Four section A belts drive a boring spindle through this part, which also carries a turning air cylinder behind it. In mm, z runs forward from its rear face.

- Belts: spaced 17.5, 21 and 17.5, the first at z 27; 600 N of pull, 10 N m.
- Spindle: steel, ground to 42.05 from z 36.5 to 94.5, with a 12 mm wide key whose top lies 24 from the axis. In front, a 58 mm steel collar at z 94.5.
- Behind, an M40×1.5 lock nut, 58 across and 22 long, presses at z 32.5.
- Cylinder's adapter: flange 115 across at z 0, spigot 71.99×4, six M6 screws on 97, reaching 12.5 in. It pulls backward with 7 kN.
- It hangs behind the bearings and turns at 4,000 rpm, so weight and imbalance count.
- It warms to 60 °C and must stay tight.
- 40 a year.

Weight behind the bearings is to be kept low, so I choose 6061 aluminium; steel would weigh 2.9 times as much. The part is turned from bar, clear anodised against belt wear, and balanced.

The 42 mm bore is 0.05 mm smaller than the spindle. Heated by 100 K, it grows by 42 x 23e-6 x 100 = 0.10 mm and slips on. At 60 °C the aluminium has gained only about 0.02 mm on the steel, so it stays tight. A broached keyway secures the drive.

A 72 mm recess, 32.5 mm deep, takes the lock nut, and its mouth centres the adapter. Under the rear groove it leaves 7.5 mm of wall. The grooves are 13 mm wide and 12.5 mm deep at 34 degrees, cut in one chucking with the bore so that the belts run true.

The clamp pull goes from six M6 threads to the nut: 7,000 / (6 x 20.1) = 58 MPa in the screws.

The part in build123d (millimetres):

```python
"""Pulley."""

import math
from build123d import *

EDGE = 0.5  # broken edge
LEAD = 1  # lead-in
DRILL_POINT = 118
TAP_PAST, TAP_ROOM = 2, 3  # pitches by which a thread goes past its screw, and the drill past the thread
PITCH = {4: 0.7, 5: 0.8, 6: 1, 8: 1.25, 10: 1.5, 12: 1.75}
NPT_3_8 = (16.7, 1.411)
PIPE_DRILL = {NPT_3_8: 14.7}
PULLEY_SCREW = (6, 25)
PULLEY_L = 94.5
PULLEY_D = 112
FLANGE_D, PULLEY_FLANGE_L = 115, 19  # the adapter and the cylinder's neck have the same diameter
GROOVES = (27, 44.5, 65.5, 83)
GROOVE_W, GROOVE_DEEP, GROOVE_ANGLE = 13, 12.5, 34
PULLEY_BORE = 42
PULLEY_RECESS_D, PULLEY_RECESS_L = 72, 32.5
PULLEY_CIRCLE, PULLEY_SCREWS, PULLEY_START = 97, 6, 12
KEY_W = 12
KEY_IN_HUB = 3.3
ADAPTER_FLANGE_T = 12.5
DOWN = (Align.CENTER, Align.CENTER, Align.MAX)
CUT = Mode.SUBTRACT
OVER = Rot(180, 0, 0)


def half_section(*corners):
    """Half the section of a turned piece. A corner is (diameter, z); a third value chamfers it or, if negative, rounds it."""
    with BuildSketch(Plane.XZ) as section:
        Polygon(*[(d / 2, z) for d, z, *_ in corners], align=None)
        for d, z, size in (corner for corner in corners if len(corner) == 3):
            corner = section.vertices().sort_by_distance((d / 2, z, 0))[0]
            chamfer(corner, size) if size > 0 else fillet(corner, -size)
    return section.sketch


def drilled(d, depth):
    """A blind hole down from z = 0, with the drill's point."""
    point = d / 2 / math.tan(math.radians(DRILL_POINT / 2))
    with BuildPart() as hole:
        revolve(half_section((0, 0), (d, 0), (d, -depth), (0, -depth - point)), Axis.Z)
    return hole.part


def tap_drill(d, pitch):
    return PIPE_DRILL.get((d, pitch), round(d - pitch, 1))


def tapped(d, engaged, pitch=None):
    """A blind tapped hole down from z = 0."""
    pitch = pitch or PITCH[d]
    with BuildPart() as hole:
        Cylinder(d / 2, engaged + TAP_PAST * pitch, align=DOWN)
        add(drilled(tap_drill(d, pitch), engaged + (TAP_PAST + TAP_ROOM) * pitch))
    return hole.part


def spaced(count, start=0):
    return [start + 360 * k / count for k in range(count)]


def on_circle(d, angles, z, way=Location()):
    """Places on a bolt circle."""
    return [Rot(0, 0, angle) * Pos(d / 2, 0, z) * way for angle in angles]


root, floor_w = PULLEY_D - 2 * GROOVE_DEEP, GROOVE_W - 2 * GROOVE_DEEP * math.tan(math.radians(GROOVE_ANGLE / 2))
with BuildPart() as pulley:
    revolve(half_section(
        (PULLEY_RECESS_D, 0, EDGE), (FLANGE_D, 0, EDGE), (FLANGE_D, PULLEY_FLANGE_L, EDGE), (PULLEY_D, PULLEY_FLANGE_L), (PULLEY_D, PULLEY_L, EDGE),
        (PULLEY_BORE, PULLEY_L, LEAD), (PULLEY_BORE, PULLEY_RECESS_L, EDGE), (PULLEY_RECESS_D, PULLEY_RECESS_L)), Axis.Z)
    for z in GROOVES:
        revolve(half_section((PULLEY_D, z - GROOVE_W / 2), (root, z - floor_w / 2), (root, z + floor_w / 2), (PULLEY_D, z + GROOVE_W / 2)), Axis.Z, mode=CUT)
    Box(KEY_W, PULLEY_BORE / 2 + KEY_IN_HUB, PULLEY_L, align=(Align.CENTER, Align.MIN, Align.MIN), mode=CUT)
    with Locations(*on_circle(PULLEY_CIRCLE, spaced(PULLEY_SCREWS, PULLEY_START), 0, OVER)):
        add(tapped(PULLEY_SCREW[0], PULLEY_SCREW[1] - ADAPTER_FLANGE_T), mode=CUT)

result = pulley.part
```
